Here is a gear with a second duty. It drives a robot's wrist shaft, and it stands where an oil bath ends and a dry forearm begins, so no oil may pass it.

Datum: its rear face, on the shaft's axis, positive forward. The driving pinion has 42 teeth of module 2, 20°, from −1 to 12, with its axis 98 mm away. The shaft is 30 mm, with an 8 mm keyseat from 7.5 to 25.5. A circlip, 38 mm outside, sits right behind the datum. A 6006 bearing's inner ring starts at 26 and should be backed. A lip seal for a 40 mm shaft lies from 15 to 23, in a neighbour that turns separately.

Peak torque is 13 N m, speed up to 2,250 rpm, with frequent reversals and 0.1 mm of backlash. We build 40 a year.

From the 98 mm centre distance come 98 − 42 = 56 teeth. They are 12 mm wide, and the peak force on them is only 13 / 0.056 = 230 N. The flanks are hardened against wear, not for strength: 16MnCr5, turned, broached and hobbed soft, case-hardened, then ground in the bore and on the flanks.

The hub is also the seal's track. It is 40 mm in diameter and ground, and hard enough for a lip that rubs at 4.7 m/s even while its own carrier stands still. Its last millimetre, 36 mm in diameter, backs the bearing's inner ring.

The hub is pushed into that lip from the oil side. A plain 0.5 mm chamfer, down to 39 mm, could cut or fold it: the lip must be led on from 37 mm or less, at 30° or flatter. So the hub has a smooth taper from 40 mm at 21 to 36 mm at 25, which is 27°. The lip runs near 17, clear of it. The keyway breaks through the thin end of the taper; its edges there are rounded by hand after broaching, before the gear is hardened, and that rounding isn't drawn.

The lip seal can't stop oil that creeps along the keyway. So the rear mouth opens to 38 mm, 7.5 mm deep, wider than the keyway's corners at 37.5. A thick O-ring fills it round the shaft. A shallow 43 mm recess takes the washer that shuts it in, and the circlip holds the washer.

CAD program (CadQuery, mm):

```python
"""J5 gear."""

import math
import cadquery as cq

LEAD_IN = 0.5
BACKLASH = 0.1  # of a mesh, on its pitch circle: half comes off each mate
KEYSEAT = {4: 2.5, 6: 3.5, 8: 4, 16: 6}  # DIN 6885: depth in the shaft, by the key's width
KEY_HEIGHT = {4: 4, 6: 6, 8: 7, 16: 10}
KEY_ROOM = 0.3


def polar(radius, angle):
    return radius * math.cos(math.radians(angle)), radius * math.sin(math.radians(angle))


WRIST_GEAR_TEETH = (56, 0, 12, 2)  # teeth, start, end, module
TUBE_SEAL = (40, 56, 8)
GLAND_D = 38
GLAND_DEPTH = 7.5
GLAND_WASHER = (30.1, 42, 1)
J5_HUB = 26
BORE = 30
SMALL_LEAD_IN = 0.3  # on the 1 mm lands


def half_tooth(module, teeth, radius):
    """Half the angle of a 20 degree involute tooth at that radius, in degrees."""
    pitch, pressure = module * teeth / 2, math.radians(20)
    roll = math.acos(min(pitch * math.cos(pressure) / radius, 1))
    return math.degrees((math.pi * module - BACKLASH) / (4 * pitch) + math.tan(pressure) - pressure - math.tan(roll) + roll)


def tooth_gaps(teeth, start, end, module):
    """The gaps of a spur gear that has a tooth on +x."""
    root, top = module * (teeth - 2.5) / 2, module * (teeth + 2) / 2 + 0.2
    gap = 180 / teeth
    left, right = (
        [polar(r, gap + way * (gap - half_tooth(module, teeth, r))) for r in (root, (root + top) / 2, top)]
        for way in (1, -1)
    )
    one = (
        cq.Workplane("XY", origin=(0, 0, start))
        .moveTo(*left[0])
        .threePointArc(left[1], left[2])
        .lineTo(*right[2])
        .threePointArc(right[1], right[0])
        .close()
        .extrude(end - start)
        .val()
    )
    return cq.Workplane("XY").polarArray(0, 0, 360, teeth).eachpoint(lambda place: one.moved(place))


def keyway_top(d, key):
    return d / 2 - KEYSEAT[key] + KEY_HEIGHT[key] + KEY_ROOM


teeth, start, end, module = WRIST_GEAR_TEETH
key = 8
tip = module * (teeth + 2) / 2
hub = TUBE_SEAL[0] / 2
washer = (GLAND_WASHER[1] + 1) / 2
gland = GLAND_D / 2
bore = BORE / 2

# The hub's taper leads the seal's lip on. Where the keyway breaks through it, the edges are rounded by hand before hardening
outside = [
    (tip - LEAD_IN, start),
    (tip, start + LEAD_IN),
    (tip, end - LEAD_IN),
    (tip - LEAD_IN, end),
    (hub, end),
    (hub, J5_HUB - 5),
    (18, J5_HUB - 1),
    (18, J5_HUB - SMALL_LEAD_IN),
    (18 - SMALL_LEAD_IN, J5_HUB),
]
inside = [
    (washer + SMALL_LEAD_IN, 0),
    (washer, SMALL_LEAD_IN),
    (washer, GLAND_WASHER[2]),
    (gland + LEAD_IN, GLAND_WASHER[2]),
    (gland, GLAND_WASHER[2] + LEAD_IN),
    (gland, GLAND_DEPTH),
    (bore + LEAD_IN, GLAND_DEPTH),
    (bore, GLAND_DEPTH + LEAD_IN),
    (bore, J5_HUB - LEAD_IN),
    (bore + LEAD_IN, J5_HUB),
]

body = cq.Workplane("XZ").polyline(outside + inside[::-1]).close().revolve(360, (0, 0), (0, 1))

# A DIN 6885 keyway on the +x side of the bore
keyway = cq.Workplane("XY").box(keyway_top(BORE, key), key, J5_HUB, centered=(False, True, False))

result = body.cut(keyway).cut(tooth_gaps(teeth, start, end, module))
```
